- Keeps two bearings apart on the input hub of a harmonic gearbox, and stops the second from walking off its oval seat.
- Datum: the back of the support bearing, z = 0. Its inner ring is 25 in the bore and 28.6 across the shoulder; its fixed outer ring begins at 33.4.
- The hub is 25.01 across.
- At z = 2.5 are the cam's end face, 29 across, and the flexible bearing's inner ring. That ring is oval: its bore lies 14.6 to 15.4 mm from the axis, and it is 0.9 thick, with 0.3 chamfers on its edges. A 0.2 fillet joins the cam's end face to the hub.
- A fixed retainer with a 34.5 bore surrounds the space.
- Turns with the hub at 2,000 rpm, in grease; only light axial load.
- Needed: 1,500 a year.

The outside diameter is the one real choice. It must overlap the oval ring even on its long axis, where the bore lies 15.4 from the centre, yet clear the fixed ring at 16.7. At 32 mm the spacer reaches 16.0, which covers 0.6 of the ring and leaves 0.7 of running gap. The ring's chamfer takes 0.3 of that cover, so on the long axis the faces touch over a width of 0.3, enough for the light load.

The thickness is 2.5, the distance between the faces. The support bearing's inner ring, this spacer and the cam then form one solid stack.

The bore is 25.1, loose on the hub, since the faces do the work and nothing needs centring. Both bore edges are chamfered 0.3, to pass over the hub and to clear the 0.2 fillet at the cam whichever way round the spacer goes on.

C45 tube is bored, parted off and faced to thickness. The load is light, so it stays unhardened.

The part in CadQuery (millimetres):

```python
"""Cam spacer."""

import cadquery as cq

LEAD = 0.3
INPUT_BEARING_W = 7
CAM_SPACER_D, CAM_SPACER_BORE = 32, 25.1
Z_INPUT_BEARING = 7
Z_RETAINER = Z_INPUT_BEARING + INPUT_BEARING_W
Z_CAM = 16.5
CAM_SPACER_T = Z_CAM - Z_RETAINER


# Lies between the input bearing's inner ring and the cam, and keeps the flexible bearing from walking off it
spacer = (
    cq.Workplane("XY")
    .circle(CAM_SPACER_D / 2)
    .circle(CAM_SPACER_BORE / 2)
    .extrude(CAM_SPACER_T)
    .edges("%CIRCLE")
    .edges(cq.selectors.RadiusNthSelector(0))
    .chamfer(LEAD)
)

result = spacer
```
